A linear actuator swings a humanoid's leg sideways by pulling on a rod end beside the hip. The rod end needs a stand-off on the hip's side plate.

- The plate is aluminium, 8 mm thick, with a 12 mm hole.
- The rod end's ball is 16 mm long. Its middle lies 28 mm from the plate's outer face, on the hole's axis.
- An M6 × 25 screw passes the ball and enters the stand-off.
- Behind the plate a space 22 mm across and 15 mm deep is free.
- The actuator pulls or pushes across the axis with up to 1.7 kN, reversing at every step. The joint must not rock.
- The fastening is tightened from behind the plate, while only the outer end can be held.
- Ten a year, used indoors.

The force acts 28 mm from the plate, so the foot sees 1.7 kN × 28 mm = 48 N m. A loose spacer under a long M6 screw would rock. I turn post, foot and stud as one piece of 42CrMo4.

The foot is 22 mm across. An M10 nut at 40 N m pulls it down with about 25 kN. For a ring of 22 by 12 mm, the edge lifts only at 25 kN × 3.57 mm = 89 N m, almost twice the load. A pilot of 11.98 mm takes the side force in the plate's hole. It is 7.5 mm long, so that the washer bears on the plate and not on the pilot.

The shank is 14 mm thick. Just above the cone at its root the bending stress is 1,700 N × 23.5 mm / 269 mm³ = 148 MPa, low for this steel.

It ends 20 mm from the plate, where the ball's face lands, and is tapped M6. Two flats, 12 mm apart, take the spanner.

The model, in OpenSCAD:

```openscad
// Eye post. Its foot bears on z = 0. Two flats take a spanner while the nut is drawn up.

$fn = 96;

PITCH = 1;          // of the M6 thread
DRILL_POINT = 0.3;  // length of a 118 degree point, in diameters
LEAD_IN = 0.4;
SLIP = 0.02;        // play of a dowel or spigot in the piece that it locates
eps = 0.01;

// M6 rod end
bore = 6;
span = 16;
EYE_SCREW = 25;     // length of the M6 screw through a rod end's ball

// Post
d = 14;
flats = 12;
grip = 8;
length = 20;
foot = 22;
collar = 3;
pilot = 12;
seat = 7.5;
thread = 10;
stud = 21;

thread_chamfer = 1;
collar_chamfer = 1.5;

module body() {
    pilot_r = (pilot - SLIP) / 2;
    rotate_extrude()
        polygon([
            [0, -stud],
            [thread / 2 - thread_chamfer, -stud],
            [thread / 2, -stud + thread_chamfer],
            [thread / 2, -seat],
            [pilot_r - LEAD_IN, -seat],
            [pilot_r, -seat + LEAD_IN],
            [pilot_r, 0],
            [foot / 2, 0],
            [foot / 2, collar - LEAD_IN],
            [foot / 2 - LEAD_IN, collar],
            [d / 2 + collar_chamfer, collar],
            [d / 2, collar + collar_chamfer],
            [d / 2, length - LEAD_IN],
            [d / 2 - LEAD_IN, length],
            [0, length]
        ]);
}

// Tapped hole, down from z = 0: thread, core and drill point.
module tap(diameter, reach) {
    r = diameter / 2;
    core = (diameter - PITCH) / 2;
    depth = reach + 2 * PITCH;
    rotate_extrude()
        polygon([
            [0, eps],
            [0, -depth - 2 * PITCH - 2 * DRILL_POINT * core],
            [core, -depth - 2 * PITCH],
            [core, -depth],
            [r, -depth],
            [r, eps]
        ]);
}

difference() {
    body();

    // spanner flats
    for (side = [0, 1])
        mirror([0, side, 0])
            translate([-d, flats / 2, length - grip])
                cube([2 * d, d, grip + eps]);

    translate([0, 0, length])
        tap(bore, EYE_SCREW - span);
}
```
